Above a slope mower's blades, the deck has a hatch through which the generator's belt is changed; it must be shut from below against stones and clippings. The hatch is a round-ended slot, 328 x 124 mm, running fore and aft. With the cutter's axis as datum, it spans from 62 mm ahead to 266 mm behind. The cutter's hub, 40 mm in diameter where it passes the hatch, turns at 3,000 rpm on that axis. M8 nuts are fixed in the deck 20 and 185 mm behind the axis, 78 mm either side of the centre line. The highest spinning parts pass 15 mm below the deck's underside. Yearly quantity: 500.

The hatch needs a lid that stones can dent but not break, and that a depot can replace or flatten. A flat plate of 2.28 mm S235, laser-cut without a single bend, is enough.

It follows the hatch's round-ended shape at 354 x 184 mm. That laps the opening by 13 mm at the ends and 30 mm along the sides, where the four bolts sit in 9 mm holes with 14 mm from their centres to the edge.

A 46 mm hole lets the hub through with 3 mm all round, so it can't touch as it spins and little grass gets up to the belt. The hole is closed, not slotted to the edge, so the hub must come off before the cover; I accept that for a tight lid.

Plate and 5.3 mm bolt heads together hang 7.6 mm down, which leaves over 7 mm to the spinning parts.

The model, in build123d:

```python
"""Belt cover."""

from build123d import *

LEFT, RIGHT = SIDES = (-1, 1)
CUT = Mode.SUBTRACT
BOX_T = 2.28
CLEAR = {3: 3.4, 4: 4.5, 5: 5.5, 6: 6.6, 8: 9, 10: 11}
HATCH_X = (-62, 266)
HATCH_LAP = 13
BELT_COVER_W = 184
BELT_COVER_BOLTS = [(x, s * 78) for x in (20, 185) for s in SIDES]
HUB_NECK_D = 40

with BuildPart() as cover:  # shuts the deck's hatch from below
    with BuildSketch():
        with Locations((sum(HATCH_X) / 2, 0)):
            SlotOverall(HATCH_X[1] - HATCH_X[0] + 2 * HATCH_LAP, BELT_COVER_W)
        Circle(HUB_NECK_D / 2 + 3, mode=CUT)
        with Locations(*BELT_COVER_BOLTS):
            Circle(CLEAR[8] / 2, mode=CUT)
    extrude(amount=-BOX_T)

result = cover.part
```
